Needed: 500,000 a year of the part that insulates the lower half of a fan motor's core and stands it on the circuit board. Datum: the core's lower face, z toward the board; angles anticlockwise seen from the board, from a tooth's middle.

- Core: 9.1 mm high; ring radius 4.5; four teeth 2.4 mm wide. Shoes span 80 degrees; their backs, at radius 7, rise 0.3 mm clockwise. Another insulator covers the upper half.
- Coils: 28 turns of 0.25 mm wire a tooth, with 2 mm high ends.
- Tube through the middle: 6.6 mm.
- Rotor: its magnet, 16.8 mm in bore, spins round the core and reaches z 1.
- Board: surface at z 4, bore 7.2 mm; parts 1.2 mm high lie under the coils.
- Key on the tube at 57 degrees: 1.2 mm wide, to radius 4.3, from z 3 on.
- Two pins, 0.6 x 5 mm, at radius 7.25, at 180 and 270 degrees, from z 0.6.
- About 100 °C; flame class V-0.

The part has to line narrow slots and hold two pins, which suits V-0 nylon 6 moulded round the pins in a two-part mould.

A 0.6 mm plate covers the core's ring and teeth. From it, skirts 0.5 mm thick line the slots with 0.05 mm of play and stop 0.4 mm short of half the core's height. They follow the slanted backs of the shoes. Sheet of 0.35 mm may come 8% thin, which takes 0.7 mm off the core. Skirts of 4.5 mm on both insulators would leave only 0.1 mm between them, and would then meet before the plates lie on the core. So these are 4.15 mm long, and the other insulator's designer is asked to shorten its skirts from 4.5 to 4.15 mm too; without that they would still meet. Together the shorter skirts take 8.3 mm, and the thinnest core is 8.37 mm high. At the core's full 9.1 mm the gap is 0.8 mm; the wires span it 0.5 mm clear of the core.

On the other side, cheeks 0.7 mm thick rise 2 mm above the plate and keep the coil ends in. They end at z 2.6, which leaves 1.4 mm to the board for its 1.2 mm parts. Only a central foot, 8.7 mm across with a 7 mm bore, goes on to z 4 and rests on the board.

A slot 1.3 mm wide in the foot fits over the key; it starts at z 2.8, so the key never carries the stator's height. It runs straight out through the foot's side, 1.3 mm wide all the way: a slot that ended 0.05 mm beyond the key would end at radius 4.35, which is also the foot's outside, so the wall there would thin to nothing and couldn't be moulded. Posts of 1.5 mm thicken two cheeks round the pins; they reach radius 8, 0.4 mm clear of the magnet.

The part in FreeCAD (millimetres):

```python
"""Lower insulator. It is fitted upside down; its keyed foot stands on the board, and two cheeks carry the pins.

The solid lies as the brief's datum says. But BOARD_Z, CORE_Z, KEY_TOP and PIN_Z are heights in the fan, counted from its outlet
toward the core, and STRUT_ANGLE (the key's) and PIN_ANGLES run clockwise seen from the board.
"""

from math import cos, radians, sin
import FreeCAD as App
import Part
from FreeCAD import Vector

STRUT_ANGLE = -57
KEY_R, KEY_W, KEY_TOP = 4.3, 1.2, 6.8  # a rib beside the tube sets the angle of board and stator
BOARD_Z = 5
BOARD_T = 0.8
TEETH, SHEETS, SHEET_T, CORE_Z = 4, 26, 0.35, 9.8
RING_R, TOOTH_W, SHOE_R, SHOE_SPAN, CORE_R, PUNCH_R = 4.5, 2.4, 7, 80, 8.1, 0.2
SHOE_SKEW = 0.3  # the insulators follow the shoes' slanted backs, so the core fits them one way up only
PLATE_T, LINER, SKIRT_PLAY, CHEEK_H, CHEEK_T, CHEEK_SPAN, BOBBIN_BORE = 0.6, 0.5, 0.05, 2, 0.7, 76, 7
SKIRT_SHORT = 0.4  # of half the core's height, so that the two insulators' skirts don't meet on a core of sheet 8% thin
PIN_D = 0.6
PIN_L = 5
PIN_Z = 4.2
PIN_R = 7.25
POST_D = 1.5
PIN_ANGLES = (180, 90)  # on neighbouring teeth, so the board can't go on turned; face down, its holes would still meet the pins
CORE_H = SHEETS * SHEET_T
LINED = LINER + SKIRT_PLAY
BOBBIN_H = PLATE_T + CHEEK_H
Z_AXIS = Vector(0, 0, 1)


def polar(r, angle, z=0):
    a = radians(angle)
    return Vector(r * cos(a), r * sin(a), z)


def sector(inner, outer, span, height, rises=(0, 0)):
    """Part of a ring about +x; its inner and its outer edge may each rise by so much over a shoe's span."""
    inside, outside = ([polar(r + rise * angle / SHOE_SPAN, angle) for angle in (-span / 2, 0, span / 2)]
                       for r, rise in zip((inner, outer), rises))
    outline = Part.Wire([
        Part.Arc(*outside).toShape(),
        Part.LineSegment(outside[2], inside[2]).toShape(),
        Part.Arc(inside[2], inside[1], inside[0]).toShape(),
        Part.LineSegment(inside[0], outside[0]).toShape(),
    ])
    return Part.Face(outline).extrude(Vector(0, 0, height))


def key_slot(height):
    """The room for the stator's key, along +x and straight out through the foot's side."""
    width = KEY_W + 2 * SKIRT_PLAY
    return Part.makeBox(KEY_R + 1, width, height, Vector(0, -width / 2, 0))


def star(hub_r, tooth_w, shoe, hub_h, tooth_h):
    """A hub with four teeth, each ending in a shoe."""
    length = shoe.BoundBox.XMax - 0.5
    tooth = Part.makeBox(length, tooth_w, tooth_h, Vector(0, -tooth_w / 2, 0)).fuse(shoe)
    teeth = [tooth.rotated(Vector(), Z_AXIS, i * 360 / TEETH) for i in range(TEETH)]
    return Part.makeCylinder(hub_r, hub_h).multiFuse(teeth).removeSplitter()


def bobbin():
    """An insulator's plate lies on the core at z = 0; the skirts line nearly half of the slots' length, and the cheeks hold the coils."""
    skews, slot_w = (SHOE_SKEW, SHOE_SKEW), TOOTH_W + 2 * SKIRT_PLAY
    skirt_h = CORE_H / 2 - SKIRT_SHORT
    height = skirt_h + BOBBIN_H

    cheek = sector(SHOE_R - LINED, SHOE_R - LINED + CHEEK_T, CHEEK_SPAN, height, skews)
    solid = star(RING_R + LINED, TOOTH_W + 2 * LINED, cheek, height, skirt_h + PLATE_T)

    # the room for the core, with its punched corners
    shoe = sector(SHOE_R - SKIRT_PLAY, CORE_R, SHOE_SPAN, skirt_h, skews)
    core = star(RING_R + SKIRT_PLAY, slot_w, shoe, skirt_h, skirt_h)
    corners = [e for e in core.Edges
               if e.BoundBox.ZLength > skirt_h / 2
               and abs(min(abs(e.CenterOfMass.x), abs(e.CenterOfMass.y)) - slot_w / 2) < 0.01]
    core = core.makeFillet(PUNCH_R, corners)

    return solid.cut(core).mirror(Vector(), Vector(0, 1, 0)).translated(Vector(0, 0, -skirt_h))


foot = CORE_Z - BOARD_Z - BOARD_T

insulator = bobbin().fuse(Part.makeCylinder(RING_R + LINED - CHEEK_T, foot - PLATE_T, Vector(0, 0, PLATE_T)))
insulator = insulator.cut(Part.makeCylinder(BOBBIN_BORE / 2, foot))
insulator = insulator.cut(
    key_slot(foot).rotated(Vector(), Z_AXIS, -STRUT_ANGLE).translated(Vector(0, 0, CORE_Z - KEY_TOP - 0.2)))

posts = [Part.makeCylinder(POST_D / 2, BOBBIN_H, polar(PIN_R, -angle)) for angle in PIN_ANGLES]
insulator = insulator.multiFuse(posts)
for angle in PIN_ANGLES:
    insulator = insulator.cut(Part.makeCylinder(PIN_D / 2, PIN_L, polar(PIN_R, -angle, CORE_Z - PIN_Z - PIN_L)))

result = insulator.removeSplitter()
Part.show(result)
```
